- Four of these carry the front cover of a circuit breaker at a distance from a steel bulkhead; 16,000 a year.
- Datum: the bulkhead's front face. They stand at the corners of a rectangle 252 x 249.
- Bulkhead: 4 thick, with a 6.4 hole and an M5 nut pressed in from behind. The nut's thread lies 3.1 to 6 behind the datum. A moulded housing begins 9 behind it.
- The cover seats 103 in front. M4 x 12 screws come through it and enter 9 mm at the lower pair, 7.5 mm at the upper pair, where a window is clamped too.
- A terminal deck has a leg over each upper pillar, 45 in front, with its underside 4.7 above the pillar's axis. A hand leaning on one end of the deck with 200 N puts it all on one pillar.
- The cover comes off for greasing, and the pillar must then stay put. The cover's screws have a locking patch, which drags on the pillar's thread as they come out.

A pillar must reach 103 mm, screw into the bulkhead and take a screw at its front. Hexagon bar, 8 across flats, does this with little turning: a spanner tightens it, and the flats stay as drawn. Free-cutting steel threads cleanly, and zinc plating protects it.

- **Rear end:** an M5 stud, 7 long, passes right through the nut and stops 2 mm short of the housing. The first 2 mm are necked to 3.8, so that the hexagon seats flat on the bulkhead.
- **Front end:** an M4 hole 10 deep clears the longer 9 mm entry by 1 mm.
- **Under the deck:** whichever way the hexagon stops, its top lies 0.1 to 0.7 below the leg, so the deck finds support after a small sag.
- **Strength:** 200 N × 45 mm = 9 N m. Tilting over half the flats, 4 mm, this pulls the neck with 2.25 kN, or 200 MPa on 11.3 mm². The cold-drawn bar yields at about 400 MPa.
- **Staying put:** with nothing to lock the stud, a cover screw could unscrew the pillar as it comes out. So the stud is fitted with medium-strength threadlocker, and the hexagon is tightened to 2.5 N m. This clamps with about 2.5 N m / (0.2 × 5 mm) = 2.5 kN, or 220 MPa in the neck. Clamping by torque scatters by a quarter or more, so the leaning hand's 2.25 kN may still lift the hexagon's edge a little; the neck bears that, and the threadlocker keeps the stud from turning.

CAD program (OpenSCAD, mm):

```openscad
// Pillar.

$fn = 96;

WALL = 2.5;
BULKHEAD_Y = 64;
WINDOW_Y = -41.5;
PILLAR_Y = WINDOW_Y + WALL;
PILLAR_FLATS = 8;
PILLAR_STUD = 7;
PILLAR_NECK = 2;
PILLAR_THREAD = 10;

length = BULKHEAD_Y - PILLAR_Y;
edge = 0.6;
eps = 0.01;

// A shaft along x; each point is a radius and its x.
module turned(points) {
    rotate([0, 90, 0])
        rotate_extrude()
            polygon(points);
}

difference() {
    union() {
        rotate([90, 0, 90])
            linear_extrude(length)
                circle(r = PILLAR_FLATS / 2 / cos(30), $fn = 6);

        // M5, with a neck that runs 1 into the hexagon.
        // Fitted with medium-strength threadlocker and tightened to 2.5 N m
        turned([
            [0, -PILLAR_STUD],
            [5 / 2 - edge, -PILLAR_STUD],
            [5 / 2, -PILLAR_STUD + edge],
            [5 / 2, -PILLAR_NECK],
            [3.8 / 2, -PILLAR_NECK],
            [3.8 / 2, 1],
            [0, 1]
        ]);
    }

    // M4
    translate([length - PILLAR_THREAD, 0, 0])
        rotate([0, 90, 0])
            cylinder(d = 4, h = PILLAR_THREAD + eps);
}
```
